Two arms, one on each side of a crawler's front track wheel, hold its fixed axle and pass the track's pull back to a recoil spring.
Measured from the axle's centre:
- The axle's ends are 25 mm in diameter, with a 1 mm chamfer, and stop 78.5 mm from the wheel's middle plane; the frame plates lie from 70 to 78. Wheel and axle must come out forwards with the arms in place.
- The load on each arm is 12.9 kN rearward and, as the track runs from the wheel down to the ground at over 40°, about 5 kN downward; never forward.
- The arms' cross head, 20 mm thick, has its rear face 171 mm behind the axle.
- Each arm slides up to 50 mm in a slot 60 mm high, open to the front, in an 8 mm frame plate. A guide plate on the arm's outer face laps over the slot's edges and takes the wheel's side load on the frame plate. Without side load it must not rub there; the wheel's parts inside never may.
- Mud and grit.
- Yearly need: 200.

The track only ever pulls the axle back and down, so the arm can be open at the front. A slot 25.3 mm wide takes the axle and lets the wheel out. Its closed end bears the load over 8.5 mm of the axle, up to the chamfer: 12.9 kN rearward and 5 kN downward make 13.8 kN, and on 25 × 8.5 mm that is about 65 MPa, easy for S355. The downward part goes straight on into the lower edge of the frame's slot, which reaches under the axle.

The arm is laser-cut from 10 mm plate. In the 8 mm frame plate it stands 1 mm proud on both sides, which keeps the guide plate off the frame until a side load takes up that millimetre. The opposite arm is then flush with the inside of its frame plate, but the wheel's parts stay clear: the hub ends 64 mm from the middle plane and still has 70 − 64 − 1 = 5 mm, and the 32 mm sleeves on the axle face the slot, not the plate. The arm is 59.2 mm high, for 0.4 mm of play above and below. Behind the axle the full section carries 12,900 / 592 = 22 MPa.

The rear end is square and flush with the cross head, to which it is welded. The front ends 35 mm ahead of the axle. Its outer corners are rounded to 8 mm only to blunt them, for the arm goes into the frame's slot rear end first.

The model, in build123d:

```python
"""Yoke arm. x points forward from the axle's centre and z up; y = 0 is the middle of the arm's thickness, 74 mm from the wheel's middle plane."""

import math
from build123d import *

CUT = Mode.SUBTRACT
IDLER_AT = (890.6, 268)
WHEEL_BEARING = (25, 52, 15)
AXLE_SLOT = 25.3
YOKE_H = 60
YOKE_T = 10
YOKE_HEAD_X = 720


def outline(points):
    """A face on XY through corners (x, y) or (x, y, radius)."""
    spans = []
    for before, here, after in zip(points[-1:] + points[:-1], points, points[1:] + points[:1]):
        p, r = Vector(*here[:2]), here[2] if len(here) > 2 else 0
        a, b = (Vector(*before[:2]) - p).normalized(), (Vector(*after[:2]) - p).normalized()
        half = math.radians(a.get_angle(b)) / 2
        spans.append([p + a * (r / math.tan(half)), p + (a + b).normalized() * (r / math.sin(half) - r), p + b * (r / math.tan(half))] if r else [p])
    edges = []
    for span, following in zip(spans, spans[1:] + spans[:1]):
        edges += [Edge.make_three_point_arc(*span)] if len(span) > 1 else []
        edges += [Edge.make_line(span[-1], following[0])] if (span[-1] - following[0]).length > 1e-6 else []
    face = Face(Wire(edges))
    return face if face.normal_at().Z > 0 else -face


with BuildPart() as arm:
    with BuildSketch(Plane.XZ):
        back, half = YOKE_HEAD_X - IDLER_AT[0], YOKE_H / 2 - 0.4
        add(outline([(back, -half), (35, -half, 8), (35, half, 8), (back, half)]))
        with Locations((YOKE_H - WHEEL_BEARING[0] / 2, 0)):  # open to the front
            SlotOverall(2 * YOKE_H, AXLE_SLOT, mode=CUT)
    extrude(amount=YOKE_T / 2, both=True)

result = arm.part
```
